Design the link between shoulder and elbow of a small robot; the axes are parallel, 310 mm apart. Sideways sizes are from the mid-plane; left and right are as seen from the front.

At the shoulder it turns between cheeks 101 mm apart, over a roof 62 mm below the axis. It swings 120° each way, and just past that its waist meets rubber buffers on the shoulder. It holds a reducer (flange 110 × 9 mm, body 90 mm, twelve M4 on 102 mm) seated 28 mm to the left, and a 65 × 7 mm bearing ring whose outer face is 46.5 mm to the right. At the elbow it straddles a 92 mm wide block that needs 97 mm free below its axis. A drive flange (spigot 58 mm, eight M3 on 67 mm) bolts on at the left and a stub (44 mm, four M3 on 52 mm) at the right, both at 54.5 mm. An 8 mm stop pin sits on the right, 24 mm forward of the elbow axis and 28 mm below it. A braked motor, 40 mm square and 90 mm long, lies across, 133 mm below the elbow, on a slotted plate with two M3 54 mm apart, and slides to tighten its belt. A harness passes inside; a clip holds it on the right of the fork, with an M5 screw 16 mm behind the elbow axis and 40 mm below it. A cover closes each side of the fork with four M3. On the right, 3 mm gauge pins set the joints, 46 mm above the shoulder axis and 37 mm behind the elbow axis. Peak torques are 150 and 54 N m. Yearly need: 800.

The link must be a light hollow beam with a hub at one end and a fork at the other. I cast it in A356 round one sand core, since the hub's room is wider than the openings into it, and mill it from both sides.

The hub is 120 mm across and 96 mm wide, which leaves 2.5 mm to each cheek and 2 mm to the roof. Twelve M4 carry the peak torque: 150 / 0.051 = 2.9 kN in all. The bearing's seat is bored through the reducer's seat, so the two are in line. It ends at a 1.5 mm lip, and a groove takes a snap ring, because the warm hub loosens its press fit.

The waist is 94 × 61 mm with 5 mm walls. The fork's inner faces stay as cast, 97 mm apart at the parting. Its outer faces are pocketed to 54.5 mm inside a rim that carries the covers. A boss backs the stop pin. One side window admits the motor; the other lets the harness out.

The model, in CadQuery:

```python
"""Upper arm. The origin is on the shoulder axis (J2), in the mid-plane; z runs to the elbow axis (J3), x to the right as seen from the front, and -y forward."""

import math
import cadquery as cq

UPPER_ARM = 310
DRAFT = math.tan(math.radians(1.2))  # castings
WALL = 5
STOCK = 2
LEAD_IN = 0.5
PRESS = 0.008
PITCH = {3: 0.5, 4: 0.7, 5: 0.8}


def ring(pcd, count, start=0):
    """Places on a bolt circle."""
    turns = [math.radians(start + 360 * k / count) for k in range(count)]
    return [(pcd / 2 * math.cos(t), pcd / 2 * math.sin(t)) for t in turns]


def polar(radius, angle):
    return ring(2 * radius, 1, angle)[0]


def shifted(places, du, dv):
    return [(u + du, v + dv) for u, v in places]


def rect(u0, u1, v0, v1, r):
    """An outline is a row of circles (u, v, radius), anticlockwise, joined by tangents; a negative radius is a hollow."""
    return [(u0 + r, v0 + r, r), (u1 - r, v0 + r, r), (u1 - r, v1 - r, r), (u0 + r, v1 - r, r)]


REDUCER_OD, REDUCER_BODY, REDUCER_OUT_Z = 110, 90, 21  # the make with a 110 mm flange
REDUCER_PCD, REDUCER_SCREWS, REDUCER_M = 102, 12, 4
J3_BELT = (3, 121, 42, 22)  # pitch, teeth, driven, driver


def pitch_radius(pitch, teeth):
    return teeth * pitch / (2 * math.pi)


def centres(belt):
    """The distance between the pulleys at which the belt is taut."""
    pitch, teeth, driven, driver = belt
    r1, r2, c = pitch_radius(pitch, driven), pitch_radius(pitch, driver), teeth * pitch / 3
    for _ in range(20):
        a = math.asin((r1 - r2) / c)
        c = (teeth * pitch - r1 * (math.pi + 2 * a) - r2 * (math.pi - 2 * a)) / (2 * math.cos(a))
    return c


J2_SUPPORT = (50, 65, 7)
SUPPORT_LIP = 1.5
SNAP_SLOT = 1.6
SNAP_SUNK = 0.6
SNAP_PLAY = 0.2
HUB_R, HUB_HALF, HUB_BOSS = 60, 48, 35.5
CHEEK_OUT = 57
CROTCH = UPPER_ARM - 100
ARM_ROWS = [(22, 47, 52, 7), (33, 47, 49, 7), (43, 47, 43, 6.5), (53, 47, 36, 6), (64, 47, 31.5, 5), (78, 47, 30.5, 4.5), (108, 46, 32, 4.2), (150, 46, 33.5, 4.5), (CROTCH + 4, 52, 35, 7)]  # along, half width, half depth, fullness
ARM_SIDE = [(0, UPPER_ARM, 50), (0, 168, 41)]
FORK_IN = 48.5
FORK_FLOOR = 54.5
FORK_OUT = 66
FORK_RIM = 7.5
ARM_COVER_SCREWS = [(-40, UPPER_ARM + 23), (40, UPPER_ARM + 23), (-37, 166), (37, 166)]
ELBOW_PIN_D = 8
ELBOW_PIN_PATH = 37
ELBOW_PIN_ANGLE = 230
ELBOW_PIN_AT, ELBOW_PIN_BOSS = shifted([polar(ELBOW_PIN_PATH + out, ELBOW_PIN_ANGLE) for out in (0, 6.5)], 0, UPPER_ARM)
FORK_TOP, FORK_END = [(u, v, r - FORK_RIM) for u, v, r in ARM_SIDE]
FORK_POCKET = {-1: [FORK_TOP, FORK_END], 1: [FORK_TOP, (-33, UPPER_ARM - 12, 8), (*ELBOW_PIN_BOSS, -13), (-30.5, UPPER_ARM - 55, 8), FORK_END]}
ORIGIN_PIN = 3
ORIGINS = dict(J2=(0, 46), J3=(37, UPPER_ARM))  # reamed holes
FLANGE_REACH = 8
J2_OUT = FLANGE_REACH - CHEEK_OUT
J2_SEAT = J2_OUT + REDUCER_OUT_Z
DECK = 10  # metal under a reducer's flange
MOTOR_Z = UPPER_ARM - centres(J3_BELT)
MOTOR_PLATE_SLOTS = [(-27, MOTOR_Z), (27, MOTOR_Z)]
J3_SPIGOT, J3_PCD, J3_SCREWS = 58, 67, 8
STUB_SPIGOT, STUB_SCREWS = 44, ring(52, 4, 45)
CLIP_SCREW = 16
ARM_CLIP = UPPER_ARM - 40
ARM_WINDOW = [(-5.5, 154.5, 16), (0, 160, 21.5), (15.5, 193, 6), (-15.5, 193, 6)]  # the harness leaves the waist here, under the right cover
AT_J3 = (0, UPPER_ARM)
RUN_OUT = 1.6  # pitches of drilled hole under a thread


def tangents(circles, grow=0):
    """The straight stretches of an outline, each from one circle to the next."""
    lines = []
    for (u0, v0, r0), (u1, v1, r1) in zip(circles, circles[1:] + circles[:1]):
        out = math.atan2(v1 - v0, u1 - u0) - math.acos((r0 - r1) / math.hypot(u1 - u0, v1 - v0))
        lines.append([(u + (r + grow) * math.cos(out), v + (r + grow) * math.sin(out)) for u, v, r in ((u0, v0, r0), (u1, v1, r1))])
    return lines


def slab(circles, a, b, grow=0):
    """An outline in y and z, drawn out from x = a to x = b."""
    lines = tangents(circles, grow)
    path = cq.Workplane("YZ", origin=(a, 0, 0)).moveTo(*lines[0][0])
    for (_, end), (start, _) in zip(lines, lines[1:] + lines[:1]):
        path = path.lineTo(*end).tangentArcPoint(start, relative=False)
    return path.close().extrude(b - a)


def rod(d, a, b, places=((0, 0),)):
    """Cylinders from x = a to x = b."""
    return cq.Workplane("YZ", origin=(a, 0, 0)).pushPoints(list(places)).circle(d / 2).extrude(b - a)


def drafted(plane, low, high, draft=DRAFT, reach=450):
    """All that lies between two faces across the plane's first axis, which lean in from the parting plane, y = 0."""
    lean = draft * 120
    corners = [(low, 0), (low + lean, -120), (high - lean, -120), (high, 0), (high - lean, 120), (low + lean, 120)]
    return cq.Workplane(plane).polyline(corners).close().extrude(reach, both=True)


def last_below(values, x):
    """The index of the last of the rising values that is not above x."""
    return sum(value <= x for value in values) - 1


def section(z, wide, high, n):
    """A section of a sculpted link, with draft from its parting. n: 2 is an ellipse, 6 nearly square."""
    edges, lean = [], 1.25 * DRAFT * high
    for half in (high, -high):
        turns = [k * math.pi / 400 for k in range(401)]
        rise = [math.sin(t) ** (2 / n) if 0 < k < 400 else 0 for k, t in enumerate(turns)]
        fine = [cq.Vector((wide - lean * r) * math.copysign(abs(math.cos(t)) ** (2 / n), math.cos(t)), half * r, z) for t, r in zip(turns, rise)]
        run = [0]
        for a, b in zip(fine, fine[1:]):
            run.append(run[-1] + (b - a).Length)
        points = [fine[0]]
        for k in range(1, 16):
            s = run[-1] * k / 16
            i = last_below(run, s)
            points.append(fine[i] + (fine[i + 1] - fine[i]) * ((s - run[i]) / (run[i + 1] - run[i])))
        points.append(fine[-1])
        ends = [cq.Vector(-lean, way * half, 0).normalized() * (run[-1] / 16) for way in (1, -1)]
        edges.append(cq.Edge.makeSpline(points, tangents=ends, parameters=list(range(17)), scale=False))
    return cq.Wire.assembleEdges(edges)


def sculpted(rows, wall=0, count=22):
    """A smooth body through rows (along, half width, half height, fullness), or the room inside its wall."""
    rates = [[(v - u) / (b[0] - a[0]) for u, v in zip(a, b)] for a, b in zip(rows, rows[1:])]
    slopes = [rates[0], *([2 * p * q / (p + q) if p * q > 0 else 0 for p, q in zip(a, b)] for a, b in zip(rates, rates[1:])), rates[-1]]
    sections = []
    for i in range(count):
        z = rows[0][0] + (rows[-1][0] - rows[0][0]) * i / (count - 1)
        k = min(last_below([r[0] for r in rows], z), len(rows) - 2)
        h = rows[k + 1][0] - rows[k][0]
        t = (z - rows[k][0]) / h
        _, wide, high, n = [(1 + 2 * t) * (1 - t) ** 2 * a + t * (1 - t) ** 2 * h * p + t * t * (3 - 2 * t) * b + t * t * (t - 1) * h * q
                            for a, b, p, q in zip(rows[k], rows[k + 1], slopes[k], slopes[k + 1])]
        sections.append(section(z, wide - wall, high - wall, n))
    return cq.Workplane(obj=cq.Solid.makeLoft(sections))


def upper_arm_skin():
    below_crotch = drafted("ZY", -100, CROTCH)
    web = slab([(0, CROTCH, 44), ARM_SIDE[1]], -55, 55, -8.5)
    hub = rod(2 * HUB_R, -60, 60).intersect(drafted("XY", -HUB_HALF - STOCK - 0.5, HUB_HALF + STOCK + 0.5))
    return (
        slab(ARM_SIDE, -80, 80)  # cheeks of the fork
        .intersect(drafted("XY", -FORK_OUT - STOCK - 0.5, FORK_OUT + STOCK + 0.5))
        .cut(drafted("XY", -FORK_IN, FORK_IN, -DRAFT))
        .union(rod(44, -38, -52, [(0, 149.5)]))
        .union(rod(44, 38, 52, [(0, 149.5)]))
        .union(sculpted(ARM_ROWS).intersect(below_crotch))
        .union(web.intersect(below_crotch))
        .union(hub)
    )


def upper_arm_room():
    inner, outer = J2_SEAT + DECK, HUB_BOSS
    room = (
        sculpted(ARM_ROWS, WALL)
        .intersect(drafted("ZY", 30, CROTCH - 6))
        .cut(rod(2 * HUB_R - 2, -60, inner + 1))
        .cut(rod(2 * HUB_R - 2, outer - 1, 60))
        .union(rod(2 * (HUB_R - WALL), inner, outer).edges("%CIRCLE").fillet(4))
        # the cored bores of the hub: for the reducer on the left and for the bearing on the right
        .union(rod(REDUCER_OD + 1 - 2 * STOCK, -HUB_HALF - 8, J2_SEAT - STOCK))
        .union(rod(REDUCER_BODY - 2 * STOCK, J2_SEAT - 5, 0))
        .union(rod(J2_SUPPORT[1] - 7, 0, HUB_HALF + 8))
        .union(slab(rect(-19, 19, MOTOR_Z - 20, MOTOR_Z + 20, 6), -60, 60))
    )
    for side in (-1, 1):
        room = room.union(slab(FORK_POCKET[side], side * (FORK_FLOOR + STOCK), side * (FORK_OUT + 8), -STOCK))
    return room


def seat(d, top, floor, at=(0, 0)):
    """A bore to H7, or to N7 where a bearing is pressed in, with a lead-in."""
    up = math.copysign(1, top - floor)
    lead_in = cq.Solid.makeCone(d / 2, d / 2 + LEAD_IN, LEAD_IN, cq.Vector(top - up * LEAD_IN, *at), cq.Vector(up, 0, 0))
    return rod(d, floor, top + up, [at]).union(cq.Workplane(obj=lead_in))


def tapped(m, places, top, deep):
    """Threaded holes that run from top toward the mid-plane."""
    up = math.copysign(1, top)
    end = top - up * deep
    return rod(m, top, end, places).union(rod(m - PITCH[m], end, end - up * RUN_OUT * PITCH[m], places))


def reamed(d, place, top, floor):
    return rod(d, floor - 0.5, top + 1, [place])


arm = upper_arm_skin().cut(upper_arm_room())

# both sides
for side in (-1, 1):
    arm = (
        arm.cut(slab(rect(-400, 400, -400, 400, 30), side * FORK_OUT, side * (FORK_OUT + 10)))
        .cut(slab(rect(-120, 120, -120, 95, 30), side * HUB_HALF, side * (HUB_HALF + 10)))
        .cut(slab(FORK_POCKET[side], side * FORK_FLOOR, side * (FORK_OUT + 1)))
        .cut(tapped(3, ARM_COVER_SCREWS, side * FORK_OUT, 7))
    )

# from the left: the reducer's seat, the bearing's seat in line with it, and the elbow's drive
motor_window = rect(-21.5, 21.5, MOTOR_Z - 22.5, MOTOR_Z + 22.5, 5.5)  # a 40 mm motor is put through, longer the way it slides
arm = (
    arm.cut(rod(REDUCER_OD + 1, J2_SEAT, -HUB_HALF - 1))
    .cut(seat(REDUCER_BODY, J2_SEAT, J2_SEAT + DECK + 1))
    .cut(tapped(REDUCER_M, ring(REDUCER_PCD, REDUCER_SCREWS), J2_SEAT, DECK + 2 * PITCH[REDUCER_M]))  # tapped through where only a skin would stay
    .cut(seat(J2_SUPPORT[1] - 2 * PRESS, HUB_BOSS, HUB_HALF - SUPPORT_LIP))
    .cut(seat(J3_SPIGOT, -FORK_FLOOR, 1 - FORK_IN, AT_J3))
    .cut(tapped(3, shifted(ring(J3_PCD, J3_SCREWS), *AT_J3), -FORK_FLOOR, 7))
    .cut(slab(motor_window, -36, -FORK_FLOOR - 1))
    .cut(tapped(3, MOTOR_PLATE_SLOTS, -FORK_FLOOR, 7))
)

# from the right; the snap ring keeps the bearing against the lip when the warm hub lets go of it
snap_near = HUB_HALF - SUPPORT_LIP - J2_SUPPORT[2] - SNAP_PLAY
arm = (
    arm.cut(rod(J2_SUPPORT[1] - 3, HUB_BOSS - 1, HUB_HALF + 1))
    .cut(rod(J2_SUPPORT[1] + 2 * SNAP_SUNK, snap_near - SNAP_SLOT, snap_near))
    .cut(seat(STUB_SPIGOT, FORK_FLOOR, FORK_IN - 1, AT_J3))
    .cut(tapped(3, shifted(STUB_SCREWS, *AT_J3), FORK_FLOOR, 7))
    .cut(slab(ARM_WINDOW, 36, FORK_FLOOR + 1))
    .cut(tapped(5, [(CLIP_SCREW, ARM_CLIP)], FORK_FLOOR, 8))
    .cut(reamed(ELBOW_PIN_D - 0.02, ELBOW_PIN_AT, FORK_OUT, FORK_IN))
    .cut(reamed(ORIGIN_PIN, ORIGINS["J2"], HUB_HALF, HUB_BOSS))
    .cut(reamed(ORIGIN_PIN, ORIGINS["J3"], FORK_FLOOR, FORK_IN))
)

result = arm
```
